A power module's frame is closed from above after its gel has cured. Heights are above the heat sink, positions from the module's centre, in mm.

- The frame's deck lies at 13. Its opening is 78.8 x 41.1 down to 11, and 76.8 x 39.1 below.
- Round collars, 12.9 across, stand at (±46.5, 0) up to 15.3.
- Blind wells, 2 across, lie at (±39, ±20.16) with floors at 8.7.
- Pins may stand at 50 places: 19 at 3.81 pitch along y = ±20.955, and at x = ±39.8, y = ±7.62, ±11.43 and ±15.24. Each is 2.1 x 0.8 up to 15.7. A stop 2.9 wide ends at 13 and must be held down. Tips lean up to 0.15. Each place is a slot in the frame, open at the deck and, through a throat 1.9 wide, to the room over the gel. It stays open where no pin stands.
- Gel stands at 9 and swells when hot; its air must escape.
- A circuit board lies at 17.
- The material must meet UL 94 V-0. We need 200,000 a year.

The lid must pass pins at any of 50 places and still hold each one down. It is injection moulded in V-0 glass-filled PBT.

A rim 3.2 wide and up to 15.8 carries 50 slots, and stays 1.2 below the board. Each slot starts 2.3 long, so it passes the 2.1 pin but laps the 2.9 stop by 0.3 a side. Its mouth is 1.6 wide, which catches a pin up to 0.4 off centre, and narrows to 1.1. Unused slots vent the air over the gel.

Inside the rim the lid steps down to a tray and a sunken pan, both 1.6 thick. The pan's underside lies at 10.2, 1.2 above the gel. The rim is notched 13.4 across round the collars.

Four pegs, 1.8 across, reach 9.2 and leave 0.5 for glue above the well floors. The mould is fed at the middle of the hidden face, where a stub remains that ends 0.2 above the cold gel. The gel is some 4 deep and grows by about 0.1% per kelvin, so 80 K lifts it by about 0.3: it then touches the stub and yields round it, but stays clear of the pan.

The part in CadQuery (millimetres):

```python
"""Lid."""

import cadquery as cq

REBATE_Z = 11
DECK_Z = 13
RIM_Z = 15.8
PLAY = 0.2
SCREW_PITCH = 93
GRID, ROW_SEATS, END_STEPS = 3.81, 19, (-4, -3, -2, 2, 3, 4)
ROW_Y, END_X = 5.5 * GRID, 39.8
WALL, DRAFT, EDGE_R = 1.6, 0.5, 0.3
ROOM_R = 1
RIM_OUT, RIM_W, RIM_R, NOTCH_D = 1.45, 3.2, 4.5, 13.4
GROOVE_W, GROOVE_H, SLOT_L, SLOT_W = 1.2, 0.3, 2.7, 1.2
TRAY_Z, PAN_Z, BLEND_R = 12.6, 11.8, 0.8
PAN_L, PAN_W, PAN_R = 70, 32.4, 2.5
DIMPLE_D, DIMPLE_H, LAND_D, LAND_H, PIP_D = 5.5, 0.4, 12, 0.05, 1.4
GUTTER_L, GUTTER_W, GUTTER_H = 73, 0.6, 0.25
WAIST_L, WAIST_W, FUNNEL_W, FUNNEL_H = 2.3, 1.1, 1.6, 0.6  # the slots' lower ends
SPIGOT_REACH, SPIGOT_CHAMFER, SPRUE_D = 0.85, 0.4, 4
PEG_D = 1.8
PEG_REACH = 0.8
PEG_Z = 9.2


def level(z):
    return cq.Workplane("XY", origin=(0, 0, z))


def down_from(z):
    return cq.Workplane(cq.Plane((0, 0, z), (1, 0, 0), (0, 0, -1)))


def seat(side, step):
    """A pin's place on the grid, its foot pointing inward."""
    x, y = (step - ROW_SEATS // 2) * GRID, step * GRID
    at, turn = {"near": ((x, -ROW_Y), 0), "far": ((x, ROW_Y), 180), "left": ((-END_X, y), -90), "right": ((END_X, y), 90)}[side]
    return cq.Location((*at, 0), (0, 0, 1), turn)


SEATS = [seat(side, i) for side in ("near", "far") for i in range(ROW_SEATS)]
SEATS += [seat(side, i) for side in ("left", "right") for i in END_STEPS]
SCREWS = [cq.Location((x, 0, 0), (0, 0, 1), turn) for x, turn in ((SCREW_PITCH / 2, 0), (-SCREW_PITCH / 2, 180))]


def inside_pins(reach, radius=ROOM_R):
    """Length, width and corner radius of a room that begins so far inside the pins."""
    return 2 * (END_X - reach), 2 * (ROW_Y - reach), radius


def rounded(length, width, radius):
    return cq.Sketch().rect(length, width).vertices().fillet(radius).reset()


def outline(inset=0):
    """The lid's outline, or a line so far inside it."""
    return (
        cq.Sketch()
        .rect(2 * (END_X + RIM_OUT - inset), 2 * (ROW_Y + RIM_OUT - inset))
        .push(SCREWS)
        .circle(NOTCH_D / 2 + inset, mode="s")
        .reset()
        .vertices()
        .fillet(RIM_R - inset)
        .reset()
    )


def lies_at(*heights):
    """A filter for the edges centred at one of these heights."""
    return lambda edge: any(abs(edge.Center().z - z) < 1e-3 for z in heights)


# a funnel catches the pin's tip, and the slot's ends lie on its stop
slot = (
    level(DECK_Z)
    .rect(WAIST_L, FUNNEL_W)
    .workplane(offset=FUNNEL_H)
    .rect(WAIST_L, WAIST_W)
    .workplane(offset=RIM_Z - DECK_Z - FUNNEL_H)
    .rect(SLOT_L, SLOT_W)
    .loft(ruled=True)
)

pegs = (
    level(DECK_Z)
    .rarray(*inside_pins(PEG_REACH)[:2], 2, 2)
    .circle(PEG_D / 2)
    .extrude(PEG_Z - DECK_Z)
    .faces("<Z")
    .edges()
    .chamfer(EDGE_R)
)

lid = level(DECK_Z).placeSketch(outline()).extrude(RIM_Z - DECK_Z, taper=DRAFT)

# spigot in the frame's rebate
spigot = down_from(DECK_Z).placeSketch(rounded(*inside_pins(SPIGOT_REACH))).extrude(DECK_Z - REBATE_Z, taper=DRAFT)
lid = lid.union(spigot).faces("<Z").edges().chamfer(SPIGOT_CHAMFER)

# tray
tray = down_from(RIM_Z).placeSketch(outline(RIM_W)).extrude(RIM_Z - TRAY_Z, taper=2 * DRAFT)
lid = lid.cut(tray).edges().filter(lies_at(RIM_Z, TRAY_Z)).fillet(EDGE_R)

# sunken pan
pan_wall = (
    down_from(REBATE_Z)
    .placeSketch(rounded(PAN_L + WALL, PAN_W + WALL, PAN_R + WALL / 2))
    .extrude(TRAY_Z - PAN_Z, taper=45)
)
pan = down_from(TRAY_Z).placeSketch(rounded(PAN_L, PAN_W, PAN_R)).extrude(TRAY_Z - PAN_Z, taper=45)
pan_x, pan_y = (PAN_L + WALL) / 2, (PAN_W + WALL) / 2
lid = (
    lid.union(pan_wall)
    .cut(pan)
    .edges(cq.selectors.BoxSelector((-pan_x, -pan_y, PAN_Z - EDGE_R), (pan_x, pan_y, TRAY_Z + EDGE_R)))
    .filter(lies_at(PAN_Z, TRAY_Z))
    .fillet(BLEND_R)
)

# groove along the pins
groove = (
    level(RIM_Z)
    .placeSketch(outline(RIM_OUT - GROOVE_W / 2))
    .extrude(-GROOVE_H)
    .cut(level(RIM_Z).placeSketch(outline(RIM_OUT + GROOVE_W / 2)).extrude(-GROOVE_H))
)
lid = lid.cut(groove)

lid = lid.cut(cq.Compound.makeCompound([slot.val().moved(place) for place in SEATS]))
lid = lid.union(pegs)

# gutters at the foot of the long walls
gutters = (
    level(TRAY_Z - GUTTER_H)
    .rarray(GUTTER_L, 2 * (ROW_Y + RIM_OUT - RIM_W) - GUTTER_W - PLAY, 1, 2)
    .rect(GUTTER_L, GUTTER_W)
    .extrude(GUTTER_H + EDGE_R)
)
lid = lid.cut(gutters)

# land, dimple and pip; the gate lies under them
lid = lid.cut(down_from(PAN_Z).circle(LAND_D / 2).extrude(LAND_H))
lid = lid.cut(down_from(PAN_Z).circle(DIMPLE_D / 2).extrude(DIMPLE_H, taper=60))
lid = lid.union(level(PAN_Z - DIMPLE_H).circle(PIP_D / 2).extrude(DIMPLE_H, taper=20))

# stub of the sprue
lid = lid.union(level(PEG_Z).circle(SPRUE_D / 2).extrude(PAN_Z - WALL - PEG_Z))

result = lid
```
